An underwater crawler drags a hose bundle whose pull is carried by a 6 mm wire rope, and this part ties the rope's bow shackle to the end of the machine's tow bar. The bar is solid mild steel, 50 mm square, with a flat upright end face. The shackle has a 12 mm bolt, a jaw of 17 mm and eyes 26 mm across, and the rope's thimble begins 34 mm from the bolt's axis. The rope pulls with 2.5 kN straight astern, to either side in a turn, or up a bank; the shackle must swing freely to both sides in gritty water, and 60 are needed a year.

The shackle has to swing sideways, so its bolt stands upright and the lug is a flat plate welded to the bar's end. I cut it by laser from 15 mm S355, which leaves 1 mm on each side in the 17 mm jaw, and drill the hole to 13.5 mm for the 12 mm bolt.

The hole's centre stands 22 mm from the bar. The shackle's eyes have a radius of 13 mm, so 9 mm stay free as they turn. Beyond the hole the plate is rounded and ends 17 mm from the centre, well short of the thimble at 34 mm, with 10 mm of metal outside the hole.

An upward pull is the worst, since the shackle cannot tip up to follow it: the rope pulls at the bow, 29 mm beyond the bolt, and bends the plate across its thickness. At the weld, 36 mm wide, that gives 2,500 × 51 / (36 × 15² / 6) = 94 MPa. A sideways pull gives 17 MPa.

CAD program (build123d, mm):

```python
"""Tow lug. It lies flat, so that the shackle swings to either side."""

from build123d import *

CLEAR = {3: 3.4, 4: 4.5, 6: 6.6, 8: 9, 10: 11, 12: 13.5, 16: 17.5}
TOW_LUG_W, TOW_LUG_T, TOW_LUG_R, TOW_LUG_OUT = 36, 15, 17, 22  # the tether's wire rope is shackled to a lug on the tow bar's end
SHACKLE_BOLT = 12


def outline(*corners):
    """A closed outline; a third number rounds that corner."""
    with BuildSketch(mode=Mode.PRIVATE) as sketch:
        with BuildLine():
            Polyline(*[c[:2] for c in corners], close=True)
        make_face()
        for c in corners:
            if len(c) > 2:
                fillet(sketch.vertices().sort_by_distance((*c[:2], 0))[0], c[2])
    face = sketch.face()
    return face if face.normal_at().Z > 0 else -face


with BuildPart() as lug:
    with BuildSketch():
        add(outline((-TOW_LUG_OUT, -TOW_LUG_W / 2), (TOW_LUG_R, -TOW_LUG_W / 2, TOW_LUG_R), (TOW_LUG_R, TOW_LUG_W / 2, TOW_LUG_R), (-TOW_LUG_OUT, TOW_LUG_W / 2)))
        Circle(CLEAR[SHACKLE_BOLT] / 2, mode=Mode.SUBTRACT)
    extrude(amount=TOW_LUG_T / 2, both=True)

result = lug.part
```
